Last gear and output shaft of a small actuator, 0.35 N·m at stall, 10,000 a year, damp air. Zero is the underside of the lower bearing; 0° points away from the driver.

- Bearings, 6 × 10 × 3 mm: lower at 0 to 3, outer ring turning with this part on a fixed spigot; upper at 7.8 to 10.8, outer ring fixed. End float 0.15 mm.
- Driver: 11 teeth, module 0.5, shift +0.3, 20°, at 11.0 mm, from 0.3 to 5.0. Above it a wheel 14.9 mm across, up to 7.5. Reduction 32:11.
- Potentiometer shaft: 3 mm, up to 6.2; flat 0.9 mm from the axis, from 2.8, facing 0° at mid-travel.
- Housing stops: ribs 1.8 mm thick at ±120°, radius 5.3 mm outward, from 4.8 up. Stop at about ±95°.
- Arm: standard 25-tooth spline, 5.9/5.4 mm, from 12.5 to 15.5, with a tooth at -90°, where the arm points at mid-travel; 2.6 mm tapping screw reaching down to 8.4. Side pull 43 N at 14.4.

One moulding in PA6-GF30 carries wheel, shaft, spline and stop, so no joint has to pass the 0.35 N·m.

The ratio gives 32 teeth. The wheel is 4.2 mm wide for a tooth force of 0.35 N·m / 8.2 mm = 43 N. The lower bearing presses into a 9.96 mm seat inside the wheel, which saves height. The upper inner ring slides on a 5.98 mm journal.

The driver's upper wheel comes within 3.55 mm of the axis, so the hub below the journal is 6.7 mm across and clears it by 0.2 mm. Torsion is highest at the spline's root, round a 2.15 mm screw pilot: 350 N·mm / 30 mm³ = 12 MPa.

A flatted socket grips the potentiometer's shaft without play, and its chamfer helps find the flat. The stop tab stands 1.6 mm above the wheel at 0°. The gate lies opposite, so the weld line falls among teeth that never mesh.

The model, in FreeCAD:

```python
"""Output gear. z = 0 is the wheel's underside, 0.3 above the underside of the lower bearing; +x is 0 deg.

Constants ending in _Z are heights in the whole actuator, where the underside of the lower bearing is at 26.
"""

import math
import FreeCAD as App
import Part
from FreeCAD import Vector

LEAD_IN = 0.3  # at the mouths of seats and sockets
FLOOR_Z = 22.7
THRUST_H = 0.3
STAGES = (
    (0.3, 10, 0.4, 50, -0.4),
    (0.3, 11, 0.4, 49, 0.3),
    (0.4, 10, 0.4, 35, 0.12),
    (0.5, 11, 0.3, 32, 0.24),
)
PRESSURE_ANGLE = 20
WHEEL_THINNING = 0.06
FLANK_DEPTH = 2.05
WHEEL_DEPTH = 2.4
HUB_GAP = 0.05
END_PLAY = 0.1
FIRST_Z = FLOOR_Z + THRUST_H + HUB_GAP
FIRST_H = 3.2
THIRD_Z = FIRST_Z + FIRST_H + HUB_GAP
OUTPUT_Z, OUTPUT_WHEEL, OUTPUT_HUB_D = THIRD_Z, 4.2, 6.7
GATE_DIMPLE_D = 1.6
OUTPUT_GATE = (-6.35, 0.4)
STOP_TAB_R, STOP_TAB = 6.35, (1.7, 3.2, 1.6)  # it stands within the wheel's roots
SPLINE_Z, SPLINE_H, SPLINE_D, SPLINE_ROOT, SPLINE_TEETH = 38.5, 3, 5.9, 5.4, 25  # 25-tooth servo spline
HORN_PILOT, HORN_PILOT_Z = 2.15, 33.6
BEARING_BORE, BEARING_D, BEARING_H, RING_T = 6, 10, 3, 0.6  # MR106-2RS
LOW_BEARING_Z, HIGH_BEARING_Z = 26, 33.8
BEARING_SEAT, JOURNAL_D = BEARING_D - 0.04, BEARING_BORE - 0.02
BEARING_FLOAT, RING_RELIEF = 0.15, 0.2  # the output's end float, under the upper inner ring; the room that lets a shoulder touch one ring only
POT_SHAFT_D = 3
POT_FLAT = 0.9
POT_TIP_Z = 32.2
POT_GRIP, POT_LEAD = 0.02, 0.4  # the output's socket grips the flat without play; the chamfers of both find it from 20 deg off
HORN_ANGLE = -90


def polar(radius, degrees):
    return Vector(radius * math.cos(math.radians(degrees)), radius * math.sin(math.radians(degrees)), 0)


def tip_radius(module, teeth, shift):
    return module * (teeth / 2 + 1 + shift)


def toothed(module, teeth, shift, thinning, depth, turn=0):
    """Outline of an involute gear with round roots; a tooth points along turn."""
    alpha = math.radians(PRESSURE_ANGLE)
    base, tip = module * teeth / 2 * math.cos(alpha), tip_radius(module, teeth, shift)
    root = tip - depth * module
    foot = max(base, tip - FLANK_DEPTH * module)
    flank = foot + 0.4 * (tip - foot)
    thickness = module * (math.pi / 2 + 2 * shift * math.tan(alpha)) - thinning

    def half(radius):
        roll = math.acos(base / radius)
        return math.degrees(thickness / (module * teeth) + math.tan(alpha) - alpha - math.tan(roll) + roll)

    pitch = 360 / teeth
    tooth = (
        [(r, -half(r)) for r in (foot, flank, tip)],
        [(tip, -half(tip)), (tip, 0), (tip, half(tip))],
        [(r, half(r)) for r in (tip, flank, foot)],
        [(foot, half(foot)), (root, pitch / 2), (foot, pitch - half(foot))],
    )
    edges = [
        Part.Arc(*(polar(r, turn + k * pitch + angle) for r, angle in arc)).toShape()
        for k in range(teeth)
        for arc in tooth
    ]
    return Part.Face(Part.Wire(edges))


def wheel_of(stage):
    """A wheel, with a gap toward -x."""
    module, _, _, teeth, shift = STAGES[stage]
    return toothed(module, teeth, shift, WHEEL_THINNING, WHEEL_DEPTH, 180 + 180 / teeth)


def serration(tip_d, root_d, teeth, turn=0):
    return [polar((root_d if k % 2 else tip_d) / 2, turn + k * 180 / teeth) for k in range(2 * teeth)]


def gate_dimple(gate, face=0, way=1):
    """The hollow in which a gear's gate is torn off; it goes from the face at that height up or down into the gear."""
    radius, depth = gate
    mouth_r = GATE_DIMPLE_D / 2
    floor_r = mouth_r - depth * math.tan(math.radians(15))
    return Part.makeCone(mouth_r, floor_r, depth, Vector(radius, 0, face), Vector(0, 0, way))


def flatted(flat):
    """Section of the potentiometer's shaft, with its flat toward +x."""
    radius = POT_SHAFT_D / 2
    y = math.sqrt(radius**2 - flat**2)
    start, end = Vector(flat, y, 0), Vector(flat, -y, 0)
    arc = Part.Arc(start, Vector(-radius, 0, 0), end).toShape()
    return Part.Face(Part.Wire([arc, Part.LineSegment(end, start).toShape()]))


seat, spline_foot = LOW_BEARING_Z + BEARING_H - OUTPUT_Z, SPLINE_Z - OUTPUT_Z

wheel = wheel_of(3).extrude(Vector(0, 0, OUTPUT_WHEEL))
stop_tab = Part.makeBox(*STOP_TAB, Vector(STOP_TAB_R - STOP_TAB[0] / 2, -STOP_TAB[1] / 2, OUTPUT_WHEEL))
hub = Part.makeCylinder(OUTPUT_HUB_D / 2, HIGH_BEARING_Z - BEARING_FLOAT - OUTPUT_Z)
journal = Part.makeCylinder(JOURNAL_D / 2, spline_foot)  # journal for an MR106 bearing
journal = journal.makeChamfer(LEAD_IN + 0.05, [e for e in journal.Edges if e.CenterOfMass.z > spline_foot - 0.001])

points = serration(SPLINE_D, SPLINE_ROOT, SPLINE_TEETH, HORN_ANGLE)
spline = Part.Face(Part.makePolygon(points + points[:1])).extrude(Vector(0, 0, SPLINE_H + LEAD_IN + 0.05))
spline.translate(Vector(0, 0, spline_foot - LEAD_IN - 0.05))
tip_r = SPLINE_D / 2 - LEAD_IN
# bevels its tip
spline = spline.common(Part.makeCone(tip_r + 2 * SPLINE_H, tip_r, 2 * SPLINE_H, Vector(0, 0, spline_foot - SPLINE_H)))

gear = wheel.multiFuse([stop_tab, hub, journal, spline]).removeSplitter()

gear = gear.cut(Part.makeCylinder(BEARING_SEAT / 2, seat))
gear = gear.cut(Part.makeCone(BEARING_SEAT / 2 + LEAD_IN, BEARING_SEAT / 2, LEAD_IN))
gear = gear.cut(Part.makeCylinder(BEARING_D / 2 - RING_T, seat + RING_RELIEF))
# socket for the potentiometer
gear = gear.cut(flatted(POT_FLAT - POT_GRIP).extrude(Vector(0, 0, POT_TIP_Z + 2 * END_PLAY - OUTPUT_Z)))
mouth = [
    e
    for e in gear.Edges
    if abs(e.CenterOfMass.z - seat - RING_RELIEF) < 0.001 and e.BoundBox.XMax < POT_SHAFT_D / 2
]
gear = gear.makeChamfer(POT_LEAD, mouth)
gear = gear.cut(Part.makeCylinder(HORN_PILOT / 2, SPLINE_Z, Vector(0, 0, HORN_PILOT_Z - OUTPUT_Z)))
gear = gear.cut(gate_dimple(OUTPUT_GATE))

result = gear
Part.show(result)
```
